A robot's swing axis turns a little more than a full circle, so its end stop has to trail. This block rides on a loose steel ring round the axis. A buffer on the turning column pushes it along until it meets a buffer on the fixed base.

- Fixed for good to the ring's flat top, which is the height datum. The ring's outer radius is 290 mm, but it reaches out under the whole block.
- Column buffers: radius 237 to 287 mm. Base buffers: radius 301 to 351 mm. Both stand 12.5 to 52.5 mm above the ring.
- At first touch, each buffer's face is parallel to a ray 17° from the block's middle line, and 40 mm inside that ray.
- A round case of 235 mm radius turns inside, and a flange passes 54.5 mm above the ring. Cables begin at 390 mm radius.
- Worst push: 130 kN from each buffer.
- 1,200 a year.

The block takes 130 kN on an inner patch of one flank and gives most of it back on an outer patch of the other. It needs bulk and a sound joint to the ring, not precision. S355 plate welds well and is cheap. At 50 mm thick it is flame-cut to its outline, and needs no machining.

The flanks follow the buffers' faces: parallel to the 17° rays and 40 mm inside them. The rubber is then pressed squarely and isn't pushed sideways. This makes the block about 62 mm wide at its inner end and 132 mm at its outer end.

It runs from 238 mm radius, 3 mm clear of the turning case, to 353 mm, just past the outer buffers. Its 50 mm height covers nearly all of each buffer and leaves 4.5 mm under the flange.

Between the two patches, at 294 mm radius, the block is 96 mm wide. The shear there is 130,000 / (96 × 50) = 27 MPa. Corners are rounded by 2 mm.

The model, in CadQuery:

```python
"""Stop dog."""

import math
import cadquery as cq


def wedge(x0, x1, angle, inset=0):
    """A trapezium along x whose sides lie `inset` inside the two rays at an angle to x."""
    halves = [(x, (x * math.sin(math.radians(angle)) - inset) / math.cos(math.radians(angle))) for x in (x0, x1)]
    return [*((x, -y) for x, y in halves), *halves[::-1]]


BUFFER_W = 50
OUTWARD = cq.Plane(origin=(0, 0, 0), xDir=(0, 1, 0), normal=(0, 0, 1))  # stop blocks, ring and dog are drawn about their axis, and stand on its +y side
BODY_R = 235
BUFFER = 80  # length of its end stops' buffers
STOP_R = BODY_R + 2 + BUFFER_W / 2
DOG_ANGLE = 17
DOG_H = 50
LUG_AT = STOP_R + 64
DOG = wedge(BODY_R + 3, LUG_AT + 27, DOG_ANGLE, BUFFER / 2)


def dog_outline():
    """Its sides slant so that the buffers meet them squarely."""
    return cq.Sketch().polygon([*DOG, DOG[0]]).vertices().fillet(2).reset()


result = cq.Workplane(OUTWARD).placeSketch(dog_outline()).extrude(DOG_H)
```
